- Background: two sloping tail panels of a drone lean toward each other from booms 1,020 mm apart. This piece joins their upper ends into one stiff arch.
- Datum: the boom's axis where a panel's leading edge meets it; distances run up along the panel.
- Each panel slopes at 49° and leans 6° forward. Chord 176, thickness 19.
- The skins, 0.5 thick, end at 544. They reach back to a hinge 124 behind the leading edge; the control surface behind it swings 25° either way and ends at 543. The spar, a 10 mm tube 20 behind the leading edge, ends at 550.
- When the surfaces are worked as a rudder, up to 10 N m must pass from panel to panel.
- It lies in the airstream, outdoors, at the aircraft's far end, so weight counts.
- 200 a year.

Weight at the tail needs ballast at the nose, so this is a hollow arch and not a solid one: PA12 printed from powder, with 0.9 mm walls that carry on the panels' section. A flat middle of about 236 mm meets each rising end in a knee of 25 mm radius.

With the walls some 17 mm apart over about 120 mm of chord, 10 N m gives roughly 5 MPa, which is little. The knees are the real problem: there, bending pushes thin curved walls toward each other. Three 1 mm webs, 50, 80 and 110 mm behind the leading edge, run unbroken round both knees and keep the walls apart.

At each end a plug reaches 14 mm into the skins, and a socket takes the spar's last 20 mm. Two slots through each plug reach all four cells between the webs, so the powder can be blown out from end to end.

The part in CadQuery (millimetres):

```python
"""Tail top. The origin lies midway between the two panels' datum points, level with the booms' axes; x runs aft, y to starboard, z up. Its webs run round both knees and keep the walls apart; each cell is open at both ends for the powder."""

import math
import cadquery as cq

SKIN = 0.5
GLUE = 0.2
HINGE_GAP = 1.3
CORNER_R = 2
FLAP_C = 52
FLAP_T = 12
FLAP_EDGE = 1.2
BOOM_Y = 510
TAIL_SLOPE, TAIL_SWEEP, TAIL_RISE, TAIL_BEND_R = 49, 6, 580, 25
TAIL_HINGE = 124
TAIL_HIGH = 9.5
TAIL_END = 544
TAIL_WALL = 0.9
TAIL_SPAR_X = 20
TAIL_SPAR_D = 10
TAIL_PLUG_L = 14
TAIL_LEAD_X = 50
TOP_WEB_X, TOP_WEB_T = (50, 80, 110), 1  # behind the top's leading edge
SPAR_END = TAIL_END + 6
FAR = 4000


def sin(a):
    return math.sin(math.radians(a))


def cos(a):
    return math.cos(math.radians(a))


def tan(a):
    return math.tan(math.radians(a))


def naca(u):
    """Thickness along a four-digit section, 1 at its thickest."""
    return 2.969 * math.sqrt(u) - 1.26 * u - 3.516 * u ** 2 + 2.843 * u ** 3 - 1.015 * u ** 4


def tail_foil(s):
    """One side of the section from the leading edge (0) to the rear web (1)."""
    rear = TAIL_HINGE - HINGE_GAP
    u = rear / (rear + FLAP_C)
    return cq.Vector(s * rear, TAIL_HIGH * naca(u * s) + (FLAP_T / 2 - TAIL_HIGH * naca(u)) * s * s)


def foil_points(grow, end=1.0, steps=14):
    """Points along one side, grown outward."""
    points = []
    for k in range(steps + 1):
        s = end * (k / steps) ** 2
        way = (tail_foil(min(s + 1e-4, 1)) - tail_foil(max(s - 1e-4, 0))).normalized() if k else cq.Vector(0, 1)
        p = tail_foil(s) + cq.Vector(-way.y, way.x) * grow
        points.append((p.x, p.y))
    return points


def tail_section(hollow=False):
    """A whole section with its trailing wedge, flap long and edge thick at each side of its round end."""
    flap, edge = FLAP_C + HINGE_GAP - FLAP_EDGE / 2, FLAP_EDGE / 2
    if hollow:
        flap, edge = 0.75 * flap, edge + 0.25 * (FLAP_T / 2 - edge)
    grow = -TAIL_WALL if hollow else 0
    above = foil_points(grow)
    points = above[::-1] + [(x, -z) for x, z in above[1:]]
    x, r = TAIL_HINGE - HINGE_GAP + flap, edge + grow
    return (
        cq.Workplane("XZ")
        .spline(points, parameters=list(range(len(points))))
        .lineTo(x, -r)
        .threePointArc((x + r, 0), (x, r))
        .close()
        .val()
    )


def panel_plug(start, end):
    """What reaches into a panel's skins, from start to end, before the spar's socket is cut."""
    points = foil_points(-(SKIN + GLUE), 1 - CORNER_R / (TAIL_HINGE - HINGE_GAP))
    rim = -0.6  # each half runs a little past the seam
    points[0] = (points[0][0], rim)
    half = (
        cq.Workplane("XZ", origin=(0, end, 0))
        .spline(points, parameters=list(range(len(points))))
        .lineTo(points[-1][0], rim)
        .close()
        .extrude(end - start)
    )
    room = cq.Workplane(origin=(4, 0, 0)).box(TAIL_HINGE - 6 - 4, FAR, FAR, centered=(False, True, True))
    return half.union(half.mirror("XY")).intersect(room)


def panel_ways(start, end, socket):
    """The spar's socket, and the two slots that let the powder out."""
    ways = [
        cq.Workplane("XZ", origin=(TAIL_SPAR_X, socket, 0))
        .circle((TAIL_SPAR_D + 0.2) / 2)
        .extrude(socket - end)
    ]
    for x, wide in ((TAIL_LEAD_X, 13), (94, 10)):
        ways.append(cq.Workplane("XZ", origin=(x, start, 0)).slot2D(42, wide).extrude(start - end))
    return ways


# A tail panel's place: z points to its outer face, y up the port panel
home = (
    cq.Location((0, -BOOM_Y, 0))
    * cq.Location((0, 0, 0), (1, 0, 0), TAIL_SLOPE)
    * cq.Location((0, 0, 0), (0, 0, 1), TAIL_SWEEP)
)
bend = TAIL_BEND_R * tan(TAIL_SLOPE / 2)
top = cq.Vector(-TAIL_RISE * tan(TAIL_SWEEP), TAIL_RISE * cos(TAIL_SLOPE) - BOOM_Y + bend, TAIL_RISE * sin(TAIL_SLOPE))
knee = (top - cq.Vector(0, 0, TAIL_BEND_R), top + cq.Vector(1, 0, -TAIL_BEND_R))


def top_half(hollow=False):
    """The port half's outside, or its room: up from the panel, round the knee and in to the middle."""
    section = tail_section(hollow)
    flat = section.moved(cq.Location(top))
    foot = section.moved(home * cq.Location((0, TAIL_END, 0)))
    rise = cq.Workplane(obj=cq.Solid.makeLoft([foot, flat.rotate(knee[0], knee[1], TAIL_SLOPE)], True))
    if hollow:
        above = cq.Workplane(origin=(0, TAIL_END + 2, 0)).box(FAR, FAR, FAR, centered=(True, False, True))
        rise = rise.intersect(above.val().moved(home))
    face = cq.Face.makeFromWires(flat)
    turn = cq.Solid.revolve(face, TAIL_SLOPE, knee[0], knee[1])
    span = cq.Solid.extrudeLinear(face, cq.Vector(0, -top.y + (1 if hollow else 0), 0))
    return rise.union(turn).union(span)


webs = cq.Workplane().pushPoints([(top.x + x, 0) for x in TOP_WEB_X]).box(TOP_WEB_T, FAR, FAR)
spar_boss = (
    cq.Workplane("XZ", origin=(TAIL_SPAR_X, SPAR_END + 2, 0))
    .circle((TAIL_SPAR_D + 3) / 2)
    .extrude(SPAR_END + 2 - TAIL_END)
)

part = (
    top_half()
    .union(panel_plug(TAIL_END - TAIL_PLUG_L, TAIL_END + 1).val().moved(home))
    .cut(top_half(hollow=True).cut(webs))
    .union(spar_boss.val().moved(home))
)
for room in panel_ways(TAIL_END + 4, TAIL_END - TAIL_PLUG_L - 1, SPAR_END):
    part = part.cut(room.val().moved(home))

result = part.union(part.mirror("XZ"))
```
